A drone of 430 kg all-up stands on two of these, one each side, on firm but stony ground. Each joins a front and a rear leg.

Datum: the ground under the aircraft's centre, x outward, y along, z up. Clamping sockets of 35.1 mm bore take the leg tops over 70 mm. They seat them at x 230, y ±320, z 644. From there the legs lean 18.5 degrees off vertical, equally outward and endward. Two rubber feet, 76 long, slip on at x 374, y ±305, and hold the axis 33 above the ground. Cross braces clamp to the legs at z 314. Between the feet, the middle should clear stones of 80 mm.

Each foot carries 1.05 kN at rest. Keep it light. 1000 a year.

Legs and runner can be one tube, which saves two joints a side where the bending is highest. I use 6061 tube, 35 by 2.5 mm, bent over a mandrel in the softer T4 temper and then aged to T6.

The foot stands 160 mm from the leg's lower corner, so that bend sees at most 1055 × 0.16 = 169 N m, or 87 MPa. A landing at twice the weight is still safe; at three times, about 260 MPa, the tube would start to yield.

The runner's middle rises by 79 mm, which puts its underside 94 mm above the ground. A straight runner would clear only 15 mm and rest on the first stone.

I let the raised part lean inward with the legs, so the whole centre line lies in one plane and the bender needn't twist the tube. All bends share an 80 mm radius, and about 120 mm stays straight for each foot.

The part in OpenSCAD (millimetres):

```openscad
// Skid, as it stands on the +x side. Heights count from the plane of the arms, 714 above the ground.

$fn = 96;

BAY_L = 544;
BAY_W = 363;
ARM_SHIFT = (BAY_L - BAY_W) / 2;
ARM_ANGLE = 45;
RAIL_H = 100;
GUSSET_T = 3;
LEG_D = 35;
LEG_LEAN = 18.5;
LEG_X = 319;
BEND_R = 80;
LEG_WALL = 2.5;
LEG_Z = -RAIL_H / 2 - GUSSET_T;
SKID_Z = -681;
HUMP_Z = -602;
HUMP_Y = [115, 215];
SOCKET_SEAT = 18;

// lean of the skid's plane about the y axis
SKID_LEAN = atan(tan(LEG_LEAN) * cos(ARM_ANGLE));

// The point at height z on the axis of the rear leg on the +x side.
function on_leg(z) =
    let (out = (LEG_X + (LEG_Z - z) * tan(LEG_LEAN)) * cos(ARM_ANGLE))
    [out, out + ARM_SHIFT, z];

// A point of the skid's plane: y, and the way up the slope from LEG_Z.
function at(y, z) = [y, (z - LEG_Z) / cos(SKID_LEAN)];

// The corners of a skid's centre line, from leg top to leg top; all lie in one plane.
function skid_path() =
    let (
        top_z = LEG_Z - SOCKET_SEAT * cos(LEG_LEAN),
        half = [
            at(on_leg(top_z)[1], top_z),
            at(on_leg(SKID_Z)[1], SKID_Z),
            at(HUMP_Y[1], SKID_Z),
            at(HUMP_Y[0], HUMP_Z)
        ]
    )
    [each half, for (i = [len(half) - 1 : -1 : 0]) [-half[i][0], half[i][1]]];

function heading(a, b) = atan2(b[1] - a[1], b[0] - a[0]);
function ahead(h) = [cos(h), sin(h)];
function left(h) = [-sin(h), cos(h)];

// Points and headings along the bend of radius r at corner p, between a and b.
function bend(a, p, b, r) =
    let (
        h = heading(a, p),
        turn = (heading(p, b) - h + 540) % 360 - 180,
        side = sign(turn) * r,
        centre = p - r * tan(abs(turn) / 2) * ahead(h) + side * left(h),
        steps = ceil(abs(turn) / 360 * $fn)
    )
    [for (i = [0 : steps])
        let (g = h + turn * i / steps)
        [centre - side * left(g), g]];

// Points and headings along the whole centre line, with its corners rounded.
function rounded_path(c, r) =
    let (n = len(c))
    [
        [c[0], heading(c[0], c[1])],
        for (i = [1 : n - 2]) each bend(c[i - 1], c[i], c[i + 1], r),
        [c[n - 1], heading(c[n - 2], c[n - 1])]
    ];

// A circle of radius r, square to the path at station s.
function ring(s, r) =
    [for (j = [0 : $fn - 1])
        let (
            a = 360 * j / $fn,
            p = s[0] + r * cos(a) * left(s[1])
        )
        [p[0], p[1], r * sin(a)]];

// Tube along a path in the XY plane: the skin runs out along the outside and back through the bore.
module tube(path, d, wall) {
    n = len(path);
    rings = 2 * n;
    points = [
        for (i = [0 : n - 1]) each ring(path[i], d / 2),
        for (i = [n - 1 : -1 : 0]) each ring(path[i], d / 2 - wall)
    ];
    faces = [
        for (k = [0 : rings - 1], j = [0 : $fn - 1])
            let (
                k2 = (k + 1) % rings,
                j2 = (j + 1) % $fn,
                a = k * $fn + j,
                b = k2 * $fn + j,
                c = k2 * $fn + j2,
                e = k * $fn + j2
            )
            each [[a, b, c], [a, c, e]]
    ];
    polyhedron(points = points, faces = faces, convexity = 8);
}

module skid() {
    translate([on_leg(LEG_Z)[0], 0, LEG_Z])
        rotate([0, -SKID_LEAN, 0])
            rotate([90, 0, 90])
                tube(rounded_path(skid_path(), BEND_R), LEG_D, LEG_WALL);
}

skid();
```
